- Covers the unused shaft end of a door closer, and the arm screw parked in it. The fitter takes it off and refits it by hand, without tools.
- Distances along the shaft, from the middle of the housing:
  - housing side at 22.1 mm;
  - steel bearing nut, Ø30, with its outer face at 30.5 mm;
  - groove round the nut, Ø28.9, from 23.5 to 26 mm;
  - top of the parked screw's head at 43.6 mm, over a Ø18 washer.
- The shaft and screw turn inside, with 0.2 mm of end play each way; the cap must not touch them.
- No load but handling. Indoor and entrance doors, −15 to 40 °C.
- Quantity: 100,000 a year.

Snapping on and off by hand calls for springy fingers, so the cap is moulded in polypropylene with an even 1.5 mm wall.

Its inside ends at 45 mm, which clears the screw head by 1.4 mm. The barbs let the cap slide 0.5 mm towards the housing, and the shaft can move 0.2 mm the other way, which leaves 1.4 − 0.5 − 0.2 = 0.7 mm. A cap 1 mm lower would clear the head by only 0.4 mm, and pushed home it could rub on the turning screw. The rim stops 0.8 mm short of the housing. The walls have 1° of draft and clear the nut by 0.1 mm a side at its outer face.

Eight slits, 12 mm long, free four fingers of about 32° each. Each finger has a barb that reaches 0.35 mm inside the nut's outside diameter and drops into the groove. Bending over the nut strains a finger by about 1.5 × 1.5 × 0.35 / 9.8² = 0.8%, taken as a flat strip; its curve raises that somewhat.

The barbs are ramped both ways, 20° for pushing on and 30° for pulling off. The same ramps let the fingers spring off the mould's core, so it needs no moving parts inside.

The part in CadQuery (millimetres):

```python
"""Shaft cap. Along Z from the middle of the housing; the barbs of its fingers snap into the nut's groove."""

from math import radians, tan
import cadquery as cq

DRAFT = 1
NUT_D = 30
NUT_OUT = 30.5
SNAP_AT = 23.5
SNAP_W = 2.5
CAP_RIM, CAP_TOP, CAP_WALL, CAP_PLAY = 22.9, 46.5, 1.5, 0.1
FINGERS, FINGER_ARC, FINGER_L, SLIT_W = 4, 40, 12, 2.2
BARB, BARB_LAND, ON_RAMP, OFF_RAMP = 0.35, 0.3, 20, 30


def slope(angle):
    return tan(radians(angle))


def cap_form(wall):
    """The room inside the cap, or with its wall the outside."""
    top, d = CAP_TOP - CAP_WALL + wall, NUT_D + 2 * (CAP_PLAY + wall + (NUT_OUT - CAP_RIM) * slope(DRAFT))
    return (
        cq.Workplane("XY", origin=(0, 0, CAP_RIM))
        .circle(d / 2)
        .extrude(top - CAP_RIM, taper=DRAFT)
        .faces(">Z")
        .edges()
        .fillet(1 + wall)
    )


crest, rise = NUT_D / 2 - BARB, 2 * BARB
top = SNAP_AT + SNAP_W - CAP_PLAY - BARB / slope(OFF_RAMP)
barb = (
    cq.Workplane("XZ")
    .polyline([
        (crest, top),
        (crest, top - BARB_LAND),
        (crest + rise, top - BARB_LAND - rise / slope(ON_RAMP)),
        (crest + rise, top + rise / slope(OFF_RAMP)),
    ])
    .close()
    .revolve(FINGER_ARC, (0, 0, 0), (0, 1, 0))
)

slit_end = SLIT_W / 2 - FINGER_L * slope(2 * DRAFT)
slit = (
    cq.Workplane("YZ", origin=(crest - 1, 0, CAP_RIM))
    .polyline([(-SLIT_W / 2, 0), (SLIT_W / 2, 0), (slit_end, FINGER_L), (-slit_end, FINGER_L)])
    .close()
    .extrude(3 * CAP_WALL)
    .edges("|X and >Z")
    .fillet(0.5)
)

cap = cap_form(CAP_WALL).cut(cap_form(0))
middles = [45 + i * 360 / FINGERS for i in range(FINGERS)]
for middle in middles:
    cap = cap.union(barb.rotate((0, 0, 0), (0, 0, 1), middle - FINGER_ARC / 2))
for side in (-1, 1):
    for middle in middles:
        cap = cap.cut(slit.rotate((0, 0, 0), (0, 0, 1), middle + side * FINGER_ARC / 2))

result = cap
```
